Most of the robot's upper half stands on this deck, 37 mm above the floor. Datum: robot centre, x right, y rear, in mm.

M3 positions: motor cradles below (±29.7, -34.5), (±44.7, -8.5), (±15, 43); tower posts (±35, 0); board pillars (±28, 26), (±27, 60); rests (±41, -58). Screws of 2.9: (±39.5, 37), (±39.5, 69). Of 2.2: (±36.6, -49.5), (±36.6, -42.5). M2: (±10, 52.5).

Leads rise at the centre, and with 9 mm plugs at (0, -24.5) and (±21.2, 12.3).

At full tilt the dribbler's two side plates, 2 mm thick, land on the deck at (±41, -20): leave it whole there.

Keep clear of a pillar 6.4 across at (0, -57.5), the ball at y = -64, the packs (|x| over 55, y 1 to 31) and the rear wheel from y = 77.

A handle 167 mm higher puts 15 N rearward on the posts, which are also fixed to a deck 30 mm below. The robot has 5 g to spare. Two a year.

A flat plate with 24 screw holes, wanted twice a year, is a laser job. Acetal 2 mm thick is stiff enough because the posts run on to the lower deck. The handle's load then reaches this deck mostly in its own plane, at most 15 N × 197 mm / 30 mm = 99 N, or about 8 MPa at each post's hole.

The front edge stops at y = -52.5, at least 1.8 mm behind the pillar. Two ears run forward to y = -62 to reach the rests. The sides stop 0.5 mm from the packs and the rear edge 4 mm short of the wheel.

A 34 mm well in the middle and three 11 mm ports pass the leads, with 2 mm of deck left between well and port. Seven more windows with 4 mm corner radii take out about 7.7 g. Without them the robot would be over its limit.

The part in build123d (millimetres):

```python
"""Core deck."""

import math
from build123d import *

M2_HOLE = 2.2
M25_HOLE = 2.7
M3_HOLE = 3.4
DECK_T, DECK_GAP, BASE_Z = 2, 30, 7
BASE_TOP = BASE_Z + DECK_T
RAIL_Z = BASE_TOP + DECK_GAP
CORE_TOP = RAIL_Z
CORE_WELL_D, CORE_PORT_D = 34, 11  # ways for motor and line leads
CORE_WINDOWS = [(0, -40, 44, 13), (0, 29, 36, 15), (0, 63, 36, 12), (43, 15, 14, 20), (-43, 15, 14, 20)]  # x, y, width, length
CORE_MOTOR_WINDOW, CORE_MOTOR_WINDOW_AT = (18, 20), 31
WHEEL_ANGLES = {"right": 60, "rear": 180, "left": 300}  # degrees from the front (-y) toward +x
CRADLE_AT = 43
CRADLE_BOLT = 15
PIVOT_Y = -46
BLOCK_X = 33.5
BLOCK_W = 6.2
BLOCK_SCREWS = 7
REST_AT = (41, -58)
POST_X, POST_LENGTHS = 35, (50, 15, 25, 20, 45)
TOP_Z = CORE_TOP + POST_LENGTHS[0]
TOP_TOP = TOP_Z + DECK_T
PACK_AT = (71, 16)
PACK = (32, 30, 58)
BAY_GAP = 0.5  # between this deck and each pack
BAY_IN, BAY_OUT, BAY_FRONT, BAY_BACK = (PACK_AT[k] + s * (PACK[k] / 2 + BAY_GAP) for k in (0, 1) for s in (-1, 1))
CORE = [(34, -52.5, 2), (36.5, -62, 3), (45, -62, 4), (45, -20, 10), (BAY_IN, -6, 10), (BAY_IN, BAY_BACK, 5), (46, 40, 10), (46, 73, 3)]  # right half
BALL_HOLES = ((-10, 5.5), (10, 5.5))
BALL_LIFT = 12
BALL_AT = {"front": (0, -39, 0), "right": (27, -19.5, 90), "left": (-27, -19.5, -90)}
REAR_BALL_AT = (0, 58, 180)
LINE_AT = 34
LINE_ANGLES = (0, 120, 240)
LINE_SOCKETS = {"J1": ("PH3", -9.5, 0, 90, "top")}
MAIN_POST = (28, 26)
POWER_Y = 64
POWER_LIFT = 35
POWER_HOLES = ((-27, -4), (27, -4))
DRIVER_AT = (43, 53, 64)
DRIVER_HOLES = ((-16, -2), (16, -2))
MOUNT_T = 7


def lane(angle, along, across=0):
    """Plan position: so far out at that bearing from the front (-y), and so far to its side."""
    s, c = math.sin(math.radians(angle)), math.cos(math.radians(angle))
    return along * s + across * c, across * s - along * c


def both(*points):
    """Each point and its twin on the left."""
    return [(s * x, *rest) for x, *rest in points for s in (1, -1)]


def mirrored(half):
    """A whole outline from its right half."""
    return half + [(-x, y, r) for x, y, r in reversed(half)]


def rounded(corners):
    """A face from (x, y, radius) corners."""
    with BuildSketch(mode=Mode.PRIVATE) as outline:
        with BuildLine():
            Polyline([(x, y) for x, y, _ in corners], close=True)
        make_face()
        for x, y, r in corners:
            if r:
                fillet(outline.vertices().sort_by_distance((x, y, 0))[0], r)
    return outline.sketch


def on_board(place, holes):
    """Plan positions of a board's holes."""
    return [tuple((place * Pos(*h)).position)[:2] for h in holes]


FRONT_BOLTS = both(lane(WHEEL_ANGLES["right"], CRADLE_AT, -CRADLE_BOLT))
SIDE_BOLTS = both(lane(WHEEL_ANGLES["right"], CRADLE_AT, CRADLE_BOLT))
REAR_BOLTS = both((CRADLE_BOLT, CRADLE_AT))
POSTS = both((POST_X, 0))
BLOCK_BOLTS = both(*[(BLOCK_X + BLOCK_W / 2, PIVOT_Y + s * BLOCK_SCREWS / 2) for s in (1, -1)])
MOUNT_BOLTS = both(*[(DRIVER_AT[0] - MOUNT_T / 2, DRIVER_AT[1] + x) for x, _ in DRIVER_HOLES])
BALL_PLACES = [Pos(x, y, TOP_TOP + BALL_LIFT) * Rot(0, 0, a) for x, y, a in BALL_AT.values()] + [Pos(*REAR_BALL_AT[:2], CORE_TOP + BALL_LIFT) * Rot(0, 0, REAR_BALL_AT[2])]
REAR_BALL_BOLTS = on_board(BALL_PLACES[3], BALL_HOLES)
POWER_PLACE = Pos(0, POWER_Y, CORE_TOP + POWER_LIFT)
POWER_POSTS = on_board(POWER_PLACE, POWER_HOLES)

with BuildPart() as deck:
    with BuildSketch():
        add(rounded(mirrored(CORE)))
        for x, y, *size in CORE_WINDOWS:
            with Locations((x, y)):
                RectangleRounded(*size, 4, mode=Mode.SUBTRACT)
        with Locations(*[Rot(0, 0, WHEEL_ANGLES[side] - 90) * Pos(CORE_MOTOR_WINDOW_AT, 0) for side in ("right", "left")]):
            RectangleRounded(*CORE_MOTOR_WINDOW, 4, mode=Mode.SUBTRACT)
    extrude(amount=DECK_T)
    Hole(CORE_WELL_D / 2)
    with Locations(*[lane(a, LINE_AT + LINE_SOCKETS["J1"][1]) for a in LINE_ANGLES]):
        Hole(CORE_PORT_D / 2)
    with Locations(*FRONT_BOLTS, *SIDE_BOLTS, *REAR_BOLTS, *POSTS, *both(MAIN_POST, REST_AT), *POWER_POSTS, *MOUNT_BOLTS):
        Hole(M3_HOLE / 2)
    with Locations(*BLOCK_BOLTS):
        Hole(M25_HOLE / 2)
    with Locations(*REAR_BALL_BOLTS):
        Hole(M2_HOLE / 2)

result = deck.part
```
